- Joins a skateboard's swinging axle carrier to the deck. 40,000 a year, outdoors.
- Datum: middle of the four screws on the deck face; x toward the deck's end, z toward the road.
- Four 10-32 screws at 53.98 x 41.28 mm stand 11.7 mm out of the deck. Their nuts are 5.95 mm high and are turned with a socket 15.2 mm outside.
- The deck is flat for 56 mm across and out to x = 46.
- A steel kingpin crosses the deck face at x = -22.5 and leans 12 degrees toward +x. Its 15 x 4.5 mm head bears 12 mm along it, and a 27 mm washer bears at 28 mm. Its knurl's crests are about 10 mm across; it must not turn.
- A round-ended plastic cup, 16.3 mm across with an 18 mm lip, is centred at x = 18.1, z = 11 and leans 20 degrees toward -x. The lip's underside is 6 mm from that centre.
- A landing puts 1,620 N on the cup and 880 N on the washer.

Two sloping seats on one flat flange suit a casting, and 40,000 a year pays for a metal die. It is A356 aluminium, gravity cast and heat treated to T6. Only the deck face, holes and cup socket are machined.

- The flange is 4.5 mm thick, so the screws stand 1.25 mm past their nuts. At 76.5 x 53 mm it stays on the deck's flat.
- A conical boss carries the washer, with 16 mm of metal between it and the kingpin's head. The head sits in a pocket, clear of the deck.
- The kingpin's hole is 9.6 mm, so the knurl cuts into the aluminium and cannot turn.
- The cup's socket is 16 mm with a round end, for a 0.3 mm squeeze.
- Both bosses are cut back to 16 mm round each nut, to let the socket down.
- The flange's rim has 2 degrees of draft. The thick kingpin boss freezes late, so the die needs a chill there.

The model, in CadQuery:

```python
"""Baseplate."""

import math
import cadquery as cq

HOLES_X, HOLES_Y, HOLE_D = 53.98, 41.28, 5.1  # standard four-hole truck pattern, 2 1/8 x 1 5/8 inch
KINGPIN_X = -22.5
KINGPIN_TILT = 12
AXLE_Z, PIVOT_Z, PIVOT_TILT, STEER_ANGLE = 54, 11, 20, 45
DRAFT, BLEND_R, CAST_EDGE_R = 2, 1.5, 1  # of the casting
PLATE_IN, PLATE_OUT, PLATE_W, PANEL_L, PANEL_W = -35.5, 41, 53, 42, 8
PLATE_BOW, PLATE_CORNER_R, PLATE_EDGE_R = 4.5, 6, 0.8
PLATE_T, PANEL_DEPTH = 4.5, 0.8
BOSS_W, BOSS_END_W, BOSS_DRAFT, SADDLE_R = 28, 17, 6, 3
NUT_ROOM_D = 16  # round each mounting nut, for a 3/8 inch socket
KING_BOSS, PIVOT_BOSS = (-15, 19, 14), (12, 29.5, 31)  # cones: middle, radius at the foot, taper
HEAD_SEAT, BOSS_TOP, KINGPIN_HOLE_D = 12, 28, 9.6  # along the kingpin
POCKET = (-19.5, 12, 12)  # for the kingpin's head
RING_T = 9
SEAT_DEPTH = 2.5
SOCKET_D = 16
CUP_RISE = 6
BARREL_H = 13
PRELOAD = 1
WASHER_T = 1.5


def tan(a): return math.tan(math.radians(a))


FLOOR_Z = RING_T / 2 - SEAT_DEPTH
RING_S = BOSS_TOP + WASHER_T + BARREL_H - PRELOAD + FLOOR_Z
KINGPIN = cq.Location((KINGPIN_X, 0, 0), (0, KINGPIN_TILT, 0))
RING = KINGPIN * cq.Location((0, 0, RING_S))
RING_X, _, RING_Z = RING.toTuple()[0]
PIVOT = cq.Location((RING_X + (RING_Z - PIVOT_Z) / tan(STEER_ANGLE), 0, PIVOT_Z), (0, -PIVOT_TILT, 0))
HOLES = [(x, y) for x in (-HOLES_X / 2, HOLES_X / 2) for y in (-HOLES_Y / 2, HOLES_Y / 2)]


def sloped_cone(x, r, taper, foot, top):
    """An upright cone from the height foot to the sloping plane top."""
    cone = cq.Workplane(obj=cq.Solid.makeCone(r, r - BOSS_TOP * tan(taper), BOSS_TOP))
    cone = cone.rotate((0, 0, 0), (0, 0, 1), 90).translate((x, 0, foot))
    above = cq.Workplane(cq.Plane(top)).rect(4 * AXLE_Z, 4 * AXLE_Z).extrude(AXLE_Z)
    return cone.cut(above)


def head_pocket():
    pocket = sloped_cone(*POCKET, 0, KINGPIN * cq.Location((0, 0, HEAD_SEAT)))
    return pocket.edges("%ELLIPSE").fillet(BLEND_R)


def nut_room():
    room = cq.Solid.makeCone(NUT_ROOM_D / 2, NUT_ROOM_D / 2 + BOSS_TOP * tan(DRAFT), BOSS_TOP)
    return cq.Workplane(obj=room).edges("<Z").fillet(CAST_EDGE_R)


def ball_end(d, rise):
    """A round-ended pin, with the middle of its ball at the origin."""
    r = d / 2
    return (
        cq.Workplane("XZ")
        .moveTo(0, -r)
        .lineTo(0, rise)
        .lineTo(r, rise)
        .lineTo(r, 0)
        .threePointArc((r * math.sqrt(0.5), -r * math.sqrt(0.5)), (0, -r))
        .close()
        .revolve(360, (0, 0, 0), (0, 1, 0))
    )


machined = True

reach = PLATE_OUT + PLATE_T

# the two bosses, between drafted flanks that close in toward the outer end
side = [(reach, BOSS_END_W / 2), (HOLES_X / 2, BOSS_W / 2), (-reach, BOSS_W / 2)]
flanks = (
    cq.Sketch()
    .polygon([*side, *[(x, -y) for x, y in reversed(side)], side[0]])
    .vertices("<<X[1]")
    .fillet(BOSS_W)
)
plate = (
    sloped_cone(*KING_BOSS, PLATE_T, KINGPIN * cq.Location((0, 0, BOSS_TOP)))
    .union(sloped_cone(*PIVOT_BOSS, PLATE_T, PIVOT * cq.Location((0, 0, CUP_RISE))))
    .intersect(
        cq.Workplane("XY", origin=(0, 0, PLATE_T))
        .placeSketch(flanks)
        .extrude(BOSS_TOP, taper=BOSS_DRAFT)
    )
)
plate = plate.edges("%ELLIPSE").edges("<Z").fillet(SADDLE_R)  # the saddle between the bosses
plate = plate.edges().filter(lambda e: e.Center().z > PLATE_T + BLEND_R).fillet(CAST_EDGE_R)

# the flange
plate = plate.union(
    cq.Workplane("XY").box(2 * reach, 2 * reach, PLATE_T, centered=(True, True, False))
)
boss_foot = plate.faces("|Z").faces(">Z").val().innerWires()[0]
plate = plate.newObject(boss_foot.Edges()).fillet(BLEND_R)

ends = [(PLATE_IN + PLATE_BOW, y) for y in (-PLATE_W / 2, PLATE_W / 2)]
outline = (
    cq.Sketch()
    .segment(ends[0], (PLATE_OUT, -PLATE_W / 2))
    .segment((PLATE_OUT, -PLATE_W / 2), (PLATE_OUT, PLATE_W / 2))
    .segment((PLATE_OUT, PLATE_W / 2), ends[1])
    .arc(ends[1], (PLATE_IN, 0), ends[0])
    .assemble()
    .vertices()
    .fillet(PLATE_CORNER_R)
)
plate = plate.intersect(cq.Workplane("XY").placeSketch(outline).extrude(AXLE_Z, taper=DRAFT))
# the upper rim of the flange's side faces
plate = (
    plate.faces()
    .filter(lambda f: f.BoundingBox().zmin < PLATE_T / 2)
    .edges()
    .filter(lambda e: e.BoundingBox().zmin > PLATE_T / 2)
    .fillet(PLATE_EDGE_R)
)

plate = plate.cut(
    cq.Workplane("XY", origin=(0, 0, PLATE_T))
    .rarray(1, HOLES_Y, 1, 2)
    .slot2D(PANEL_L, PANEL_W)
    .extrude(-PANEL_DEPTH, taper=BOSS_DRAFT)
)
for x, y in HOLES:
    plate = plate.cut(nut_room().translate((x, y, PLATE_T)))
plate = plate.cut(head_pocket())

if machined:
    plate = plate.cut(
        cq.Workplane("XY").pushPoints(HOLES).circle(HOLE_D / 2).extrude(AXLE_Z, both=True)
    )
    plate = plate.cut(
        cq.Workplane(cq.Plane(KINGPIN)).circle(KINGPIN_HOLE_D / 2).extrude(AXLE_Z, both=True)
    )
    plate = plate.cut(cq.Workplane(obj=ball_end(SOCKET_D, SOCKET_D).val().moved(PIVOT)))

result = plate
```
